Six of these carry a drone's arms out from its hub. Distances are from the aircraft's centre, along the arm.

- Held in two clamps of 40 mm bore, each 8 mm wide, centred at 88 and 128 mm.
- A socket for the removable arm is bonded inside the outer end. Its tail is 37.7 mm in diameter and reaches from 246 to 275 mm, where the body skin ends too.
- A 3 mm dowel at 128 mm and another at 249 mm, both from below, set the arm's rotation; the motor's tilt depends on them.
- An antenna lead enters from above at 241 mm through a nipple of 7.1 mm. Only two positions use it, but any piece must fit any position.
- Power leads run through the inside. A rubber bush, pressed into the 38 mm bore at the inner end, keeps them off the sawn edge. Wiring plugs need the space within 75 mm of the centre.
- Load: 67 N upward at 600 mm.
- 360 a year.

The clamps and the socket leave room for a stock 40 × 1 mm tube, with 0.3 mm on the diameter for adhesive. In 6061-T6 it needs only sawing, drilling and reaming.

Bending peaks just outside the outer clamp: 67 N × 468 mm = 31 N m on a modulus of 1,165 mm³, or 27 MPa. At the lead's hole the moment is 24 N m and the weakened section sees about 25 MPa. Even three times that at the hole's edge is far below the yield of about 276 MPa, so a thicker wall would only add mass.

The tube runs from 82 to 275 mm, 193 mm long, so it passes right through both clamps. The two dowel holes are 3.02 mm and lie in one line along the underside. One jig takes both, because any error between them tilts the motor. The 7.5 mm lead hole is opposite them, on every tube, so there is one part to stock.

The part in build123d (millimetres):

```python
"""Root tube. Two dowel holes in one line clock it to the hub, and the socket to it.

z = 0 is its inner end, 82 mm from the aircraft's centre; z runs outward and +x points down.
"""

from build123d import *

DOWEL_HOLE = 3.02  # reamed, for the dowels that keep the motors upright
ROOT_END = 275
COAX_R = 241
COAX_HOLE = 7.5
TUBE_D, TUBE_WALL, ROOT_TUBE_START = 40, 1, 82
CLAMP_RS = (88, 128)
SOCKET_PIN_R = 249
UP = (Align.CENTER, Align.CENTER, Align.MIN)
CUT = Mode.SUBTRACT


def tube(diameter, wall, length):
    with BuildPart() as part:
        Cylinder(diameter / 2, length, align=UP)
        Hole(diameter / 2 - wall)
    return part.part


def wall_hole(angle, z, diameter):
    """A drill's way from the axis out through one wall. Angle 0 is the underside of an arm."""
    with BuildPart() as way_out:
        with Locations(Rot(0, 0, angle) * Pos(0, 0, z) * Rot(0, 90, 0)):
            Cylinder(diameter / 2, TUBE_D, align=UP)
    return way_out.part


with BuildPart() as root:
    add(tube(TUBE_D, TUBE_WALL, ROOT_END - ROOT_TUBE_START))
    add(wall_hole(180, COAX_R - ROOT_TUBE_START, COAX_HOLE), mode=CUT)
    for radius in (CLAMP_RS[1], SOCKET_PIN_R):
        add(wall_hole(0, radius - ROOT_TUBE_START, DOWEL_HOLE), mode=CUT)

result = root.part
```
